Closing the top of a folding quadcopter that must stay under 250 g, this shell meets the frame's rim at z 52.6, which steps down to 48.7 toward the tail between y -30 and -57 (mm from the ground at mid-body, y forward); 60,000 are made a year. The frame's long sides have their inner faces at x ±17.45. Two 2 mm hinge pins at x ±22.3, y 35 rise to z 54.2 and push sideways with up to 14 N, spring strips at x ±18, with ends at y 24.6 and 49.4 and tops at z 52.4, must not climb out, and loose rotor blades can swing over it above z 62 while the arms are folded. Tapping screws of 1.7 mm come up from the frame at x ±13.9, y -44.5, z 47.7 and at x ±21, y 57, z 50, and a separate top panel, 25.4 wide from y -40.6 to 70.6, rests at z 53.6 with 1.4 mm screws at x ±9, y -25 and 63.

Mass decides the material: ABS is lighter than PC-ABS, and the loads are small. The shell is injection moulded with 1.2 mm sides and a roof of about 1.3 mm, parted along its stepped seam.

The pins enter blind holes of 2.15 mm, which leave room for shrinkage and end 0.1 mm above the pins, so these can't work upward. About 1.1 mm of each pin bears fully, so 14 N gives 14 / (2 x 1.1) = 6.4 MPa. Ribs end at z 52.6, 0.2 mm above the spring strips, and keep them in their seats.

Four bosses with 1.35 mm pilot holes take the screws from below, so no heads show on the roof. The panel lies in a recess with 0.12 mm of play a side at the bottom, which the draft opens to 0.2 to 0.25 mm at the roof, on a ledge 1 mm thick. Two lips reach 1.2 mm down into the frame and line up the long sides, which have no screws. From z 52.6 up the lips are carried out to x ±18, so that they merge with the sides: straight lips would stand 0.1 mm clear of the shell's own side, and no mould steel can form a slit so thin and up to 1.5 mm deep. Along the lips the sides are thus 2.4 mm thick at the rim, and may show a faint sink outside. The shell tops out near z 59, under the swinging blades.

The model, in FreeCAD:

```python
"""Upper shell."""

import math
import FreeCAD as App
import Part
from FreeCAD import Vector

WALL = 1.2
THIN = 1.0  # the panel's ledge and the wall round its recess
DRAFT = 0.7
SLOPE = math.tan(math.radians(DRAFT))
BIG_PILOT = 1.35  # tapping screws of the body
SMALL_CLEAR = 1.6  # tapping screws of the top panel
TAIL_SEAM = 48.7
HIGH_SEAM = 52.6
HULL = [(12.4, -61.4, 1), (17.3, -56.8, 2), (19, -38, 40), (19, 21, 1)]
TAIL_LEAN = {TAIL_SEAM: 1.1, HIGH_SEAM: 3, 61: 8}
HEAD = [(16.4, 19, 0), (27.6, 27.4, 2), (27.6, 46, 30), (26.7, 56, 30), (24.7, 67, 20), (21.2, 79.3, 5), (13.5, 85.6, 5)]
NOSE_LEAN = {TAIL_SEAM: 0.45, HIGH_SEAM: 1.2, 61: 3.6}
ROOF = [(-64, 12.5, 50.4, 17, 48.8), (-57, 13, 52.9, 16.8, 50.9), (-47, 13.6, 55.6, 17.4, 52.7), (-37, 14.1, 56.8, 17.9, 53.3),
        (-6, 14.3, 58.3, 18.8, 54.1), (14, 14.3, 58.6, 19.4, 54.1), (29, 14.3, 58.7, 28, 54.2), (50, 14.3, 58.7, 28, 54.2),
        (62, 14.3, 58.5, 26.5, 54.1), (72, 14.2, 58, 23.7, 54), (80, 13.8, 57.1, 20.4, 53.8), (88, 12.5, 55.3, 17, 53.4)]
CROWN = 0.7
ROOF_WALL, CHEEK_BLEND = 1.3, 1.2
SEAM_STEP = (-57, -30)  # the seam runs down toward the tail between these
PANEL = [(6, -40.6, 22), (12.7, -37.8, 1.5), (12.7, 68, 1.5), (6, 70.6, 22)]
LEDGE_Z = 53.6
PANEL_SCREWS = [(s * 9, y) for y in (-25, 63) for s in (1, -1)]
THUMB = [(10, -58, 1), (7.4, -47.2, 2)]  # the shallow grip on the tail
BROW = [(14.4, 90, 0), (14.4, 73, 4), (18.6, 67.4, 4), (29, 67.4, 0), (29, 90, 0)]  # a shallow facet on each shoulder of the nose
DECK_TOP = 47.7
TAIL_SCREWS = [(s * 13.9, -44.5) for s in (1, -1)]
NOSE_SCREWS, NOSE_SCREW_Z = [(s * 21, 57) for s in (1, -1)], 50
FRONT_Y = 35
PIVOT_X = 22.3
PIN_D = 2
PIN_L = 16
PIN_Z = 38.2
PIN_SEAT = PIN_D + 0.15  # in this shell, whose resin shrinks apart from the frame's
CAM_FLAT = 4.4
LEAF_Y = (-10.4, 14.4)
LEAF_T = 0.35
LEAF_PRELOAD = 0.5
LEAF_X = PIVOT_X - CAM_FLAT + LEAF_PRELOAD - 2 * LEAF_T  # the seats
LEVEL = App.Placement()
ENDWAYS = App.Placement(Vector(0, 0, 0), App.Rotation(Vector(-1, 0, 0), Vector(0, 0, 1), Vector(0, 1, 0)))  # sketches in -x and z, heights along y


def outline(corners, height=0, inset=0, on=LEVEL, least=0.3):
    """The edges of a closed outline through corners (u, v, radius), moved in by inset."""
    if sum(a[0] * b[1] - a[1] * b[0] for a, b in zip(corners, corners[1:] + corners[:1])) < 0:
        corners = corners[::-1]
    spots = [Vector(c[0], c[1], 0) for c in corners]
    turns = []
    for k, spot in enumerate(spots):
        a = (spot - spots[k - 1]).normalize()
        b = (spots[(k + 1) % len(spots)] - spot).normalize()
        inward = Vector(-a.y - b.y, a.x + b.x, 0) * (1 / (1 + a.dot(b)))
        spot = spot + inward * inset + Vector(0, 0, height)
        if len(corners[k]) < 3 or not corners[k][2]:
            turns.append([spot])
            continue
        radius = max(corners[k][2] - inset * math.copysign(1, a.cross(b).z), least)
        half = math.acos(a.dot(b)) / 2
        run, bulge = radius * math.tan(half), radius * (1 / math.cos(half) - 1)
        turns.append([spot - a * run, spot + (b - a).normalize() * bulge, spot + b * run])
    turns = [[on.multVec(p) for p in turn] for turn in turns]
    edges = []
    for turn, after in zip(turns, turns[1:] + turns[:1]):
        if len(turn) == 3:
            edges.append(Part.Arc(*turn).toShape())
        edges.append(Part.makeLine(turn[-1], after[0]))
    return edges


def both(half):
    """A whole plan from its right half."""
    return [*half, *[(-c[0], *c[1:]) for c in reversed(half)]]


def flip(corners, side):
    return [(side * c[0], *c[1:]) for c in corners]


def rect(u0, u1, v0, v1, radius=0):
    return [(u0, v0, radius), (u1, v0, radius), (u1, v1, radius), (u0, v1, radius)]


def ruled(*outlines):
    """A solid with straight flanks through like outlines; flanks that are flat or conical stay so."""
    def flank(a, b):
        a0, a1 = a.valueAt(a.FirstParameter), a.valueAt(a.LastParameter)
        b0, b1 = b.valueAt(b.FirstParameter), b.valueAt(b.LastParameter)
        way_a, way_b = a.tangentAt(a.FirstParameter), b.tangentAt(b.FirstParameter)
        if isinstance(a.Curve, Part.Line):
            if abs(way_a.cross((b0 - a0).normalize()).dot(way_b)) < 1e-9:
                return Part.Face(Part.makePolygon([a0, a1, b1, b0, a0]))
        else:
            center = a.Curve.Center
            turned = (way_a - way_b).Length + (a.tangentAt(a.LastParameter) - b.tangentAt(b.LastParameter)).Length
            if (b.Curve.Center - center).cross(a.Curve.Axis).Length < 1e-7 and turned < 1e-7:
                return Part.makeLine(a0, b0).revolve(center, (a0 - center).cross(way_a), math.degrees(a.Length / a.Curve.Radius))
        return Part.makeRuledSurface(a, b)
    flanks = [flank(a, b) for low, high in zip(outlines, outlines[1:]) for a, b in zip(low, high)]
    ends = [Part.Face(Part.Wire(edges)) for edges in (outlines[0], outlines[-1])]
    return Part.Solid(Part.Shell([ends[0], *flanks, ends[1]]))


def drafted(corners, start, end, inset, slope):
    """A drafted extrusion: full size at start, narrower toward end."""
    taper = slope * abs(end - start)
    return ruled(outline(corners, start, inset, least=0.3 + taper), outline(corners, end, inset + taper))


def pad(plans, start, end, inset=0, slope=SLOPE):
    """Extrudes a list of plans with draft."""
    return [drafted(plan, start, end, inset, slope) for plan in plans]


def pair(plan):
    """A plan on the right, and its mirror image on the left."""
    return [plan, flip(plan, -1)]


def bosses(spots, d, root, tip, slope=SLOPE):
    """Round bosses of diameter d at their tips, drafted toward their roots."""
    way, height = Vector(0, 0, math.copysign(1, tip - root)), abs(tip - root)
    if slope:
        return [Part.makeCone(d / 2 + slope * height, d / 2, height, Vector(x, y, root), way) for x, y in spots]
    return [Part.makeCylinder(d / 2, height, Vector(x, y, root), way) for x, y in spots]


def holes(spots, d, mouth, floor, slope=0):
    return bosses(spots, d, mouth, floor, slope)


def lead_in(spots, d, mouth, way, size=0.3):
    """Countersinks for the mouths of holes of diameter d that run up (1) or down (-1) from there."""
    return holes(spots, d - 2 * size, mouth, mouth + way * 2 * size, 1)


def evenly(rows, count):
    """Rows at even steps of their first column, on curves that never overshoot the given ones."""
    xs = [r[0] for r in rows]
    rates = [[(v - u) / (b[0] - a[0]) for u, v in zip(a, b)] for a, b in zip(rows, rows[1:])]
    slopes = [rates[0], *([2 * p * q / (p + q) if p * q > 0 else 0 for p, q in zip(a, b)] for a, b in zip(rates, rates[1:])), rates[-1]]
    out = []
    for i in range(count):
        x = xs[0] + i * (xs[-1] - xs[0]) / (count - 1)
        k = min(sum(v <= x for v in xs), len(xs) - 1) - 1
        h = xs[k + 1] - xs[k]
        t = (x - xs[k]) / h
        out.append([(1 + 2 * t) * (1 - t) ** 2 * a + t * (1 - t) ** 2 * h * p + t * t * (3 - 2 * t) * b + t * t * (t - 1) * h * q
                    for a, b, p, q in zip(rows[k], rows[k + 1], slopes[k], slopes[k + 1])])
    return out


def hull_plan(lean):
    return [(x, y + lean * (y < -50), r) for x, y, r in HULL]


def head_plan(lean):
    return [(x - lean * 0.5 * (y > 75), y - lean * (y > 75), r) for x, y, r in HEAD]


def roof(drop=0):
    """All that lies under the roof and its shoulders."""
    def rib(y, edge, top, shoulder, eave):
        foot = (shoulder + 2, eave - 2 * (top - eave) / (shoulder - edge) - drop * 1.25)
        half = [(foot[0], 42), foot, (edge - drop * 0.3, top - drop, 3)]
        return Part.Wire(outline([*half, (0, top + CROWN - drop, 150), *flip(half[::-1], -1)], y, on=ENDWAYS))
    return Part.makeLoft([rib(*row) for row in evenly(ROOF, 20)], True, False, False, 8)


def canopy(inset=0):
    """The upper shell's plan, leaning in at tail and nose."""
    def level(z):
        plan = hull_plan(TAIL_LEAN[z])
        plan = [*plan[:-1], (*plan[-1][:2], 0), *head_plan(NOSE_LEAN[z])[1:]]
        return outline(both(plan), z - 0.5 * (z == TAIL_SEAM and inset > 0), inset + 0.3 + SLOPE * (z - TAIL_SEAM))
    return ruled(*[level(z) for z in (TAIL_SEAM, HIGH_SEAM, 61)])


def seam(far):
    """The upper seam seen from the side, closed at the height far."""
    return [(-90, TAIL_SEAM), (SEAM_STEP[0], TAIL_SEAM), (SEAM_STEP[1], HIGH_SEAM), (110, HIGH_SEAM), (110, far), (-90, far)]


def at_leaf_ends(x0, x1, inward, outward):
    """Plans at both ends of the leaves, on both sides: x from their seats, y from their ends."""
    return [plan for end, way in zip(LEAF_Y, (-1, 1))
            for plan in pair(rect(LEAF_X + x0, LEAF_X + x1, FRONT_Y + end - way * inward, FRONT_Y + end + way * outward))]


def make_upper_shell():
    pivots = [(s * PIVOT_X, FRONT_Y) for s in (1, -1)]
    room = canopy(WALL).common(roof(ROOF_WALL))

    # the panel's ledge, bosses, and ribs over the detent leaves
    inside = [
        *pad([both(PANEL)], 60, LEDGE_Z - THIN, inset=-0.2 - THIN),
        *bosses(TAIL_SCREWS, 3.6, 60, DECK_TOP),
        *bosses(NOSE_SCREWS, 3.6, 60, NOSE_SCREW_Z),
        *bosses(pivots, 4.8, 60, HIGH_SEAM),
        *pad(at_leaf_ends(-1.3, 2.1, 1.2, 0), 60, HIGH_SEAM),
        *pad(pair(rect(16.2, 17.38, -18, 12)), 57, HIGH_SEAM - 1.2),  # lips that enter the frame
        *pad(pair(rect(17, 18, -18, 12)), 57, HIGH_SEAM),  # above the rim these merge the lips with the sides
    ]
    inside = inside[0].multiFuse(inside[1:]).removeSplitter().common(roof(0.6))

    facets = pad([both(THUMB), *pair(BROW)], 60, 50, slope=0.03)
    under = roof(0.35)
    facets = [facet.cut(under) for facet in facets]

    part = canopy().common(roof()).removeSplitter().Solids[0]
    cheeks = [e for e in part.Edges
              if 30 < e.CenterOfMass.y < 44 and e.CenterOfMass.z > HIGH_SEAM + 1 and abs(e.CenterOfMass.x) > PIVOT_X]
    part = part.makeFillet(CHEEK_BLEND, cheeks)  # it runs on round the nose
    side = [Vector(-40, y, z) for y, z in seam(40)]
    part = part.cut(Part.Face(Part.makePolygon(side + side[:1])).extrude(Vector(80, 0, 0)))
    part = part.cut(room)
    part = part.fuse(inside).removeSplitter()
    part = part.cut(facets)
    part = part.cut(pad([both(PANEL)], 60, LEDGE_Z, inset=-0.2))
    opening = [(11.5, -37, 1), (11.5, -29, 1), (5.5, -28, 1), (5.5, -22, 1), (11.5, -21, 1), (11.5, 58, 1), (5.5, 59, 1), (5.5, 67.5, 1)]
    part = part.cut(pad([both(opening)], LEDGE_Z, LEDGE_Z - THIN, slope=0))
    part = part.cut(holes(PANEL_SCREWS, SMALL_CLEAR, LEDGE_Z, LEDGE_Z - THIN))
    part = part.cut(holes(pivots, PIN_SEAT, HIGH_SEAM, PIN_Z + PIN_L + 0.1))
    part = part.cut(lead_in(pivots, PIN_SEAT, HIGH_SEAM, 1))
    part = part.cut(holes(TAIL_SCREWS, BIG_PILOT, DECK_TOP, DECK_TOP + 5.5))
    part = part.cut(holes(NOSE_SCREWS, BIG_PILOT, NOSE_SCREW_Z, NOSE_SCREW_Z + 4.6))
    return part.removeSplitter()


result = make_upper_shell()
Part.show(result)
```
